Long round work rests on pairs of small wheels beside a laser engraver. This part is the axle of one pair, and the user moves it by hand between holes to suit the work.

- Datum: the outer face of the outer wheel's bearing ring.
- In a row from there: two wheels, each 10 mm wide on a ring of 4 mm bore and 8 mm outside; a 5 mm spacer; a 4 mm plate tapped M4.
- The wheels' plastic bodies lie 0.2 mm behind the ring faces and must turn freely.
- The wheels are 22.5 mm across. Anything beside them must stay within 10 mm of the axis, so that the work can't rub on it.
- Load: 7 N across the axle, at worst all on the outer wheel.
- No tools. Dry, indoors.
- 8,000 a year.

Moving it by hand calls for a screw with its own knob, so axle and knob are one turned piece. The knob is 14.5 mm across and 9 mm long: enough to grip, yet well inside the 10 mm radius left by the work.

The shank is 3.95 mm across, within 0.02 mm either way, and 29 mm long, the sum of two wheels, spacer and plate, so its tip ends flush. Only the last 5 mm are threaded. The wheels thus run on plain shank, and the thread still fills the plate. A 4 mm shank would be exactly as thick as the rings' 4 mm bore: it would have no clearance and might not slide in by hand. At 3.95 mm it has 0.03 to 0.07 mm. The thread is cut on the same diameter, as the crests of a standard M4 screw may measure 3.84 to 3.98 mm.

A 10 mm collar, 4 mm long, presses on the bearing ring and holds the knob away from the wheel. The wheel's body lies 0.2 mm further back and stays free.

With 7 N on the outer wheel, 20 mm from the plate, the thread's 3.1 mm root sees about 140 / 3.0 = 47 MPa. That is easy for free-cutting steel, which turns quickly and is blackened.

The model, in FreeCAD:

```python
"""Wheel axle."""

import FreeCAD as App
import Part
from FreeCAD import Vector

KNOB_D = 14.5
KNOB_H = 9
KNOB_COLLAR_D = 10
KNOB_COLLAR_H = 4
YOKE_T = 4
WHEEL_W = 10
WHEEL_SPACER = 5
AXLE_L = 2 * WHEEL_W + WHEEL_SPACER + YOKE_T
SHANK_D = 3.95  # within 0.02 either way: it slides through the rings' bore of 4, and takes the M4 thread


def turned(points):
    """Revolves a half section of (radius, z) points about z."""
    section = [Vector(r, 0, z) for r, z in points]
    face = Part.Face(Part.makePolygon(section + section[:1]))
    return face.revolve(Vector(0, 0, 0), Vector(0, 0, 1), 360)


def solid_of(profile):
    """The solid of a turned profile of (radius, z) points."""
    return turned([(0, profile[0][1]), *profile, (0, profile[-1][1])])


def knob_profile(length):
    """A knob with an M4 shank; its collar bears at z = 0."""
    r, collar, shank, top = KNOB_D / 2, KNOB_COLLAR_D / 2, SHANK_D / 2, KNOB_COLLAR_H + KNOB_H
    return [(1.5, -length), (shank, 0.5 - length), (shank, 0), (collar, 0), (collar, KNOB_COLLAR_H), (r - 0.6, KNOB_COLLAR_H), (r, KNOB_COLLAR_H + 0.6), (r, top - 0.6), (r - 0.6, top)]


axle = solid_of(knob_profile(AXLE_L))

result = axle
Part.show(result)
```
